- Two of these side by side form one lever of a pallet truck's lift; the truck has two levers on a common shaft.
- All positions are from the shaft's centre, as (forward, up) with the forks lowered. The shaft is 50.8 mm bright bar of weldable steel, and turns with the levers.
- At (180, 60): a 20 mm pin to the chassis.
- At (36, -36): a 25 mm pin that drives a push rod.
- Gap between the two plates: 33 mm.
- The rod loads each plate with 15 kN, nearly level, and the chassis pin balances it with about 3.5 kN. The lever swings through 37°, which brings the rod's pin almost straight below the shaft, some thousands of times a month.
- Pins on both sides of the truck must be parallel.
- Quantity: 1,200 a year.

Three centres that aren't in line call for a bell crank. Cut flat from plate, it costs one laser outline and no joints, so I use 12.7 mm S355.

The outline is two tapered arms that share a hub of 39 mm radius. The long arm ends in a 22 mm radius, the short one in 24 mm, which leaves 12 and 11.5 mm round the pins.

The hub is the place to check. As the short arm swings down, the rod's lever grows from 36 to 50 mm. At most 15 kN x 50 mm = 750 N·m passes two rims of 13.4 mm beside the shaft's hole, with a section modulus of about 9,200 mm³: 82 MPa. That is low on purpose, because the weld to the shaft runs here and the load repeats. The 25 mm pin presses its bore with 15,000 / (25 x 12.7) = 47 MPa.

The shaft's hole is 0.4 mm wide of the bar, so the plates slide on. Both pin bores are reamed after welding, in line across all four plates. The program shows them as reamed, so the laser must cut them 1 mm smaller, at 19 and 24 mm.

CAD program (FreeCAD, mm):

```python
"""Lever plate."""

import math
import FreeCAD as App
import Part
from FreeCAD import Vector

LUG_T = 12.7
ARM = (180, 60)  # from the lever's shaft to the chassis pin
CRANK = (36, -36)  # from the lever's shaft to the push rod
PIN_D = 20
BIG_PIN_D = 25
SHAFT_D = 50.8
HUB_R = 39
ARM_R = 22
CRANK_R = 24


def polar(r, angle, centre=(0, 0)):
    """A point on the plate's front face, at an angle around a centre."""
    a = math.radians(angle)
    return Vector(centre[0] + r * math.cos(a), -LUG_T / 2, centre[1] + r * math.sin(a))


def lobe(b, rb):
    """The direction from the hub to an end circle, and of its tangent points on either side."""
    way = math.degrees(math.atan2(b[1], b[0]))
    flare = math.degrees(math.acos((HUB_R - rb) / math.hypot(*b)))
    return way, way - flare, way + flare


def hole(d, place):
    return Part.makeCylinder(d / 2, LUG_T, polar(0, 0, place), Vector(0, 1, 0))


arm_way, arm_low, arm_high = lobe(ARM, ARM_R)
crank_way, crank_low, crank_high = lobe(CRANK, CRANK_R)

# the inner tangents of the two lobes meet in a sharp corner outside the hub
corner = polar(
    HUB_R / math.cos(math.radians((crank_high - arm_low) / 2)),
    (crank_high + arm_low) / 2,
)

hub_start = polar(HUB_R, arm_high)
hub_end = polar(HUB_R, crank_low)
crank_start = polar(CRANK_R, crank_low, CRANK)
crank_end = polar(CRANK_R, crank_high, CRANK)
arm_start = polar(ARM_R, arm_low, ARM)
arm_end = polar(ARM_R, arm_high, ARM)

outline = Part.Wire([
    Part.Arc(hub_start, polar(HUB_R, (arm_high + crank_low) / 2 + 180), hub_end).toShape(),
    Part.LineSegment(hub_end, crank_start).toShape(),
    Part.Arc(crank_start, polar(CRANK_R, crank_way, CRANK), crank_end).toShape(),
    Part.LineSegment(crank_end, corner).toShape(),
    Part.LineSegment(corner, arm_start).toShape(),
    Part.Arc(arm_start, polar(ARM_R, arm_way, ARM), arm_end).toShape(),
    Part.LineSegment(arm_end, hub_start).toShape(),
])

plate = Part.Face(outline).extrude(Vector(0, LUG_T, 0))
plate = plate.cut(hole(SHAFT_D + 0.4, (0, 0)))
plate = plate.cut(hole(PIN_D, ARM))
plate = plate.cut(hole(BIG_PIN_D, CRANK))

result = plate
Part.show(result)
```
